Design the fixed foot of a folding GPS mast. The datum is the drone's top plate, on the mast's axis.

The plate offers a strip 15 mm wide fore and aft, centred on the axis, with two 2.8 mm holes 13.5 mm to either side. The mast ends in a tongue, a 6 mm round with a ball end, milled flat on two sides to 3.9 mm thick so that its narrow edges stay round, that turns on a 2.5 x 8 mm pin at height 10.05 mm. The mast folds 90° forwards, and must stop by itself both upright and folded.

A locking collar, 14 mm outside with a 10 mm bore, comes down over your part and must land on a seat at height 7 mm. Its bore is clear up to 16.3 mm.

The worst load is a 10 N knock from any side, 118 mm up. A compass sits on top. We build 3,000 a year for outdoor use.

The part is a foot, a shoulder and a forked post. I mill it in one piece from 6061-T6, which doesn't disturb the compass.

The post is 9.9 mm across, 0.1 mm under the collar's bore, and 13 mm high, so the collar wraps 6 mm of it. The 14 mm shoulder at 7 mm is the collar's seat.

The slot is 4 mm wide and open to the front. Its rear wall, 3.05 mm behind the axis, stops the mast upright; its floor, 3.05 mm under the pin, stops it folded. The pin's holes are 2.48 mm, tight in both cheeks, and the 8 mm pin stays inside the post, clear of the collar.

The foot is 36 x 12 x 2.5 mm. A fore-and-aft knock of 1.18 N m over its 6 mm half-width pulls each screw with 98 N. That bends the foot at the shoulder to 98 x 6.5 / 12.5 = 51 MPa.

CAD program (FreeCAD, mm):

```python
"""Mast base."""

import FreeCAD as App
import Part
from FreeCAD import Vector

M25_CLEAR = 2.8
MAST_FOOT, MAST_FOOT_CORNER, MAST_SCREW_X = (36, 12, 2.5), 3, 13.5
MAST_D, MAST_SHOULDER, POST_D, POST_TOP = 14, 7, 10, 13
FORK_W, PIVOT_Z, PIVOT_D, TONGUE_D, PLAY = 4, 10.05, 2.5, 6, 0.05


def rod(d, z0, z1, x=0):
    return Part.makeCylinder(d / 2, z1 - z0, Vector(x, 0, z0))


def rounded_box(length, width, height, corner, origin):
    box = Part.makeBox(length, width, height, origin)
    upright = [e for e in box.Edges if e.BoundBox.ZLength > height / 2]
    return box.makeFillet(corner, upright)


FORK_CORNER, PIVOT_SEAT_D = 1, PIVOT_D - 0.02     # the pin is tight in both cheeks

foot = rounded_box(*MAST_FOOT, MAST_FOOT_CORNER, Vector(-MAST_FOOT[0] / 2, -MAST_FOOT[1] / 2, 0))
base = foot.multiFuse([
    rod(MAST_D, 0, MAST_SHOULDER),
    rod(POST_D - 2 * PLAY, 0, POST_TOP),
]).removeSplitter()

fork = rounded_box(FORK_W, MAST_D, POST_TOP, FORK_CORNER,
                   Vector(-FORK_W / 2, TONGUE_D / 2 + PLAY - MAST_D, MAST_SHOULDER))
base = base.cut(fork)
for x in (MAST_SCREW_X, -MAST_SCREW_X):
    base = base.cut(rod(M25_CLEAR, 0, MAST_FOOT[2], x))
pivot = Part.makeCylinder(PIVOT_SEAT_D / 2, 2 * POST_D, Vector(-POST_D, 0, PIVOT_Z), Vector(1, 0, 0))
base = base.cut(pivot)

result = base.removeSplitter()
Part.show(result)
```
